This plate carries the pan motor of a flying camera head, and through it everything that hangs below. Ten a year.

Datum: the pan axis, and the motor's mounting face as z = 0.

- Above: four posts, 18 mm in diameter, with M6 threads at x ±42, y ±44.
- Below: a motor housing 100 mm in diameter, with a 66 mm pilot 4.5 mm high and six M3 threads on a 46 mm radius, the first on the x axis.
- The motor's 62 mm round circuit board must stay reachable from above.
- A slip ring carrier stands on top, held by two M3 screws on a 40 mm radius at −30° and 150°.
- Load: 160 N hanging, 17 Nm of tilting when the carrier brakes, 5.5 Nm of motor torque.
- It sits under a cover, dry, with about 170 × 250 mm of room.

The motor needs a true seat and the load is small, so I mill a flat plate of 6061, 104 × 108 × 6 mm. It reaches just 1 mm past the posts.

A 66 mm bore goes right through. It centres the motor's pilot, with a lead-in on the motor's side, and leaves the circuit board open from above. Six 3.4 mm holes take the motor's screws from above, and four of 6.6 mm the posts' screws. The slip ring carrier screws into two M3 threads.

Braking along x loads one post with 17,000 / (2 × 84) = 101 N, and along y with 17,000 / (2 × 88) = 97 N. Cornerwise is worst, with √(101² + 97²) = 140 N, plus 40 N of weight. The nearest motor screw is 20 mm away. A strip 20 mm wide then sees 180 × 20 / 120 mm³ = 30 MPa, so 6 mm is ample for strength and keeps the motor square.

The model, in FreeCAD:

```python
"""Pan plate. It hangs on four pillars, and the pan motor hangs on it."""

import math
import FreeCAD as App
import Part
from FreeCAD import Vector

CLEAR = {2: 2.4, 2.5: 2.7, 3: 3.4, 4: 4.5, 5: 5.5, 6: 6.6, 8: 9}
LEAD_IN = 0.5
PAN_PLATE = 6
PILLAR_D = 18
PILLAR_AT = (42, 44)
BIG_OD = 100
MOTOR_PILOT_D = 66
RIM = 4
BRIDGE_R = 40
BRIDGE_TURN = 30
SIX = range(0, 360, 60)


def circle(radius, angles, z):
    return [Vector(radius * math.cos(math.radians(a)), radius * math.sin(math.radians(a)), z) for a in angles]


def corners(x, y, z):
    return [Vector(i * x, j * y, z) for i in (-1, 1) for j in (-1, 1)]


def hole(shape, places, d, depth):
    for p in places:
        shape = shape.cut(Part.makeCylinder(d / 2, depth, p - Vector(0, 0, depth)))
    return shape


def seat(shape, p, d, depth, lead_in=LEAD_IN):
    """A bore with a lead-in."""
    shape = shape.cut(Part.makeCylinder(d / 2, depth, p))
    return shape.cut(Part.makeCone(d / 2 + lead_in, d / 2 - lead_in, 2 * lead_in, p))


def slab(xs, ys, zs, radius):
    """A pad or pocket with rounded corners."""
    box = Part.makeBox(xs[1] - xs[0], ys[1] - ys[0], zs[1] - zs[0], Vector(xs[0], ys[0], zs[0]))
    return box.makeFillet(radius, [e for e in box.Edges if e.BoundBox.ZLength > (zs[1] - zs[0]) / 2])


def both(size):
    return (-size / 2, size / 2)


part = slab(*(both(2 * at + PILLAR_D + 2) for at in PILLAR_AT), (0, PAN_PLATE), PILLAR_D / 2 + 1)
part = seat(part, Vector(0, 0, 0), MOTOR_PILOT_D, PAN_PLATE)
part = hole(part, corners(*PILLAR_AT, PAN_PLATE), CLEAR[6], PAN_PLATE)
part = hole(part, circle(BIG_OD / 2 - RIM, SIX, PAN_PLATE), CLEAR[3], PAN_PLATE)
part = hole(part, circle(BRIDGE_R, (-BRIDGE_TURN, 180 - BRIDGE_TURN), PAN_PLATE), 3, PAN_PLATE)

result = part.removeSplitter()
Part.show(result)
```
